A circuit board of 76 x 90 x 1.6 mm has to stand 8 mm above a 5 mm shelf in a satellite and slide out sideways, along its 76 mm length, for repair. This part supports one of its 90 mm edges, and the same part must serve at the inner and the outer edge. The board's holes are 82 mm apart along that edge, 4 mm from it, and take M2.5 x 6 screws. At the outer edge, M2.5 x 8 screws come up through the shelf on the same two axes. At the inner edge nobody can reach a screw. A fixed bar stands there, 1 mm away, with two 3.1 mm holes 50 mm apart and 4 mm above the shelf. Launch gives 30 g, about 30 N for a loaded board. Eight are needed a year.

The height is given and the load is small, so this can be plain 8 mm square bar in 6061-T6, sawn to 90 mm, drilled in a jig and anodised. Nothing needs milling.

Two M2.5 threads run right through, 82 mm apart. The board's screw enters 6 - 1.6 = 4.4 mm from above and the shelf's 8 - 5 = 3 mm from below. That makes 7.4 of the 8 mm, so both share one hole without meeting.

For the inner edge there are two cross holes, 50 mm apart at mid-height, reamed to 2.98 mm. A 3 mm pin pressed into each slides into the fixed bar as the board goes home, and holds that edge down without a screw. At the outer edge the same holes stay empty, which costs less than keeping two kinds of bar.

The model, in CadQuery:

```python
"""Card rail. A board and its two rails slide in from the side. Two pins hold the inner rail, two screws the outer one."""

import cadquery as cq

CARD_RAIL = 8
BOARD = (76, 90, 1.6)
BOARD_HOLES = [(sy * (BOARD[0] - CARD_RAIL) / 2, sz * (BOARD[1] - CARD_RAIL) / 2) for sy in (1, -1) for sz in (1, -1)]
CARD_PIN_AT = 25
PIN_D = 3
SCREW_D = 2.5

result = (
    cq.Workplane("XY")
    .box(CARD_RAIL, BOARD[1], CARD_RAIL)
    .faces(">Z")
    .workplane(origin=(0, 0, 0))
    .pushPoints([(0, z) for _, z in BOARD_HOLES[:2]])
    .hole(SCREW_D)
    .faces(">X")
    .workplane(origin=(0, 0, 0))
    .pushPoints([(s * CARD_PIN_AT, 0) for s in (1, -1)])
    .hole(PIN_D - 0.02)
)
```
